The skin over a prosthetic hand's thumb is its only seal, and it must follow the thumb as that swings 95° across the palm and bends by 60°.

From the bend axis, the rigid thumb reaches 78 mm to its tip. Its solid end starts at 52 mm, where it is 16 mm wide, and is 14 mm wide at 72 mm. The motor tube behind that is 13.4 mm across. The rest of the glove is a separate skin, 1.2 mm thick, with an opening for this piece. Its outline is 58 × 58 mm with 9 mm corners, seen along the thumb's root; the open thumb leans 42° from that line toward the fingers. The outline's centre lies 6 mm toward the wrist and 12 mm to the palm side of the middle of the bend axis. On the palm side the outline overhangs the hand, and there the opening ends on the palm's face, 35 mm below the bend axis toward the little finger. The two skins are to be joined for good and sealed.

Small motors move the thumb, so the skin must not resist much. We need 100 a year, and can make only simple moulds of two halves and a core.

Only a soft rubber follows both movements, so this is silicone, pressed in a mould of two halves round a mandrel. The mandrel comes out through the wide open root, so one plain core is enough.

The wall is 1.2 mm, the same as the palm's, so the two edges meet level and are bonded with silicone adhesive. The piece includes the whole 58 mm patch of palm round the thumb. On the palm's face that puts the bond well away from the root, where the skin folds most. Toward the fingers and the wrist only about 4 mm lie between them, and toward the back of the hand about 3 mm, so the bond flexes there too. The root swells to 28 mm wide before it narrows to the 20 mm thumb, which gives slack skin for the swing.

Over the thumb's solid end the inside is moulded 0.2 mm tighter on each side. On 14 to 16 mm that is a stretch of nearly 3%, enough to keep it from creeping round. Over the motor tube the skin is loose, about 2 mm clear on each side. How long the folds and the bonded edge last has to be tested.

CAD program (CadQuery, mm):

```python
"""Glove thumb."""

import math
import cadquery as cq

THUMB_Y, THUMB_Z, THUMB_X, THUMB_CRANK = -8, 15, 77, 21
THUMB_TURN = 15
THUMB_REST = 42
CARRIER = cq.Location((0, THUMB_Y, THUMB_Z), (1, 0, 0), THUMB_TURN)
DIGIT = CARRIER * cq.Location((THUMB_X, 0, THUMB_CRANK), (0, 1, 0), THUMB_REST - 90)
GLOVE_WALL = 1.2
CUFF_X = 15
FOLD_X = 58
TIP_DOME = 7
PALM_ROWS = [(CUFF_X, -26, 26, -28, 27, 2, 0, 0), (25, -28, 28, -31, 30.5, 2.1, 0, 0), (40, -27.5, 27.5, -35, 30, 2.3, -2, 0), (56, -26, 26, -41, 32, 2.6, -4, 0), (76, -24, 25, -46, 34, 3.1, -6, 0.04),
             (96, -23, 25.5, -49, 35, 3.8, -7, 0.1), (106, -23, 25.5, -49, 35, 3.9, -7, 0.12), (115, -21.5, 23.5, -47, 35.5, 3.8, -6, 0.14), (124, -18.5, 21, -46, 36, 3.8, -5, 0.16),
             (131.5, -11, 17, -43, 35, 3.4, -4, 0.17), (136, -2, 12, -37, 30, 3, -4, 0.175)]
THENAR_ROWS = [(-32, -6, 6, 0, 12, 2.2), (-23, -12, 12, -10, 20, 2.4), (-14, -14, 14, -16, 22.5, 2.4), (-4, -13.5, 13.5, -23, 21.5, 2.5), (4, -11, 11, -23, 21, 2.5), (10.6, -9.8, 9.8, -18.5, 21.2, 2.6),
               (14.6, -9.6, 9.6, -1, 21.4, 2.2)]
THUMB_ROWS = [THENAR_ROWS[-1], (26, -10, 10, 2, 22, 2.2), (42, -10, 10, 1.5, 22.5, 2.2), (52, -9, 9, 1.5, 20, 2.2), (62, -8.5, 8.5, 1.5, 18, 2.2), (72, -8, 8, 2.5, 17, 2.2)]


def polar(r, angle):
    return r * math.cos(math.radians(angle)), r * math.sin(math.radians(angle))


def section(x, y0, y1, z0, z1, n, mid, lean):
    """A closed curve across x: n = 2 is an ellipse, 4 nearly square."""
    points = []
    for k in range(24):
        c, s = polar(1, 15 * k + 195)
        r = (abs(c) ** n + abs(s) ** n) ** (-1 / n)
        z = mid + r * s * (z1 - mid if s > 0 else mid - z0)
        points.append(cq.Vector(x + lean * z, (y0 + y1) / 2 + r * c * (y1 - y0) / 2, z))
    return cq.Wire.assembleEdges([cq.Edge.makeSpline(points, periodic=True, parameters=list(range(25)))])


def even(rows, count):
    """More rows, closer toward the ends, on curves that pass through the given ones and never overshoot them."""
    steps = [math.hypot(b[0] - a[0], max(abs(v - u) for u, v in zip(a[1:5], b[1:5]))) for a, b in zip(rows, rows[1:])]
    rates = [[(v - u) / h for u, v in zip(a, b)] for a, b, h in zip(rows, rows[1:], steps)]
    slopes = [rates[0], *([2 * p * q / (p + q) if p * q > 0 else 0 for p, q in zip(a, b)] for a, b in zip(rates, rates[1:])), rates[-1]]
    out = []
    for i in range(count):
        s, k = sum(steps) * math.sin(math.pi / 2 * i / (count - 1)) ** 2, 0
        while k < len(steps) - 1 and s > steps[k]:
            s, k = s - steps[k], k + 1
        t, h = s / steps[k], steps[k]
        out.append([(1 + 2 * t) * (1 - t) ** 2 * a + t * (1 - t) ** 2 * h * p + t * t * (3 - 2 * t) * b + t * t * (t - 1) * h * q for a, b, p, q in zip(rows[k], rows[k + 1], slopes[k], slopes[k + 1])])
    return out


def skin(rows, wall=0.0, past=(0, 0), dome=0, steep=1.6):
    """A smooth solid through the rows, wall inside them; past moves its two ends outward; dome closes the far end over that length."""
    rows = [(*r[:6], r[6] if len(r) > 6 else (r[3] + r[4]) / 2, r[7] if len(r) > 7 else 0) for r in rows]
    near = list(zip([rows[0], *rows], [*rows[1:], rows[-1]]))
    rows = [[r[0], *(r[i] + wall * min(math.hypot(1, (b[i] - a[i]) / (b[0] - a[0])), steep) * (1 if i % 2 else -1) for i in range(1, 5)), *r[5:]] for r, (a, b) in zip(rows, near)]
    rows[0][0] -= past[0]
    rows[-1][0] += past[1]
    x, y0, y1, z0, z1, n, mid, lean = rows[-1]
    for f in (0.97, 0.87, 0.7, 0.5, 0.3, 0.15) if dome else ():
        rows.append([x + (dome - wall) * math.sqrt(1 - f * f), y0 * f, y1 * f, mid + (z0 - mid) * f, mid + (z1 - mid) * f, n, mid, lean])
    return cq.Workplane(obj=cq.Solid.makeLoft([section(*r) for r in even(rows, min(2 * len(rows), 28))]))


def palm_body(wall=0.0):
    return skin(PALM_ROWS, wall, (wall, -wall))


WEB_AT, WEB_SIZE, WEB_CORNER = (71, -12, -14), (58, 58), 9


def cuff(wall, end):
    """The end of the glove, turned back on itself."""
    return skin(PALM_ROWS, wall, (0.2, 0)).intersect(cq.Workplane().box(end, 120, 120, centered=(False, True, True)))


def sleeve_body(wall):
    return skin([(x - wall / 2, *row) for x, *row in THENAR_ROWS] + THUMB_ROWS[1:], wall, (-2 * wall, 0), TIP_DOME, 3.5)


def glove_zone(more=0.0):
    """The share of the palm that is moulded with the thumb, in the hand's frame."""
    zone = (
        cq.Workplane("XY")
        .rect(*(size + 2 * more for size in WEB_SIZE))
        .extrude(50)
        .edges("|Z")
        .fillet(WEB_CORNER + more)
        .translate((0, 0, -more))
    )
    return cq.Workplane(obj=zone.val().moved(CARRIER * cq.Location(WEB_AT)))


def glove_form(inner):
    """The outside of a moulding of the glove, or the core inside it."""
    wall = GLOVE_WALL if inner else 0.0
    palm = palm_body(wall)
    if not inner:
        palm = palm.union(cuff(-GLOVE_WALL, FOLD_X))
    web = palm.intersect(glove_zone(2 * wall))
    return cq.Workplane(obj=web.val().moved(DIGIT.inverse)).union(sleeve_body(wall))


result = glove_form(False).cut(glove_form(True))
```
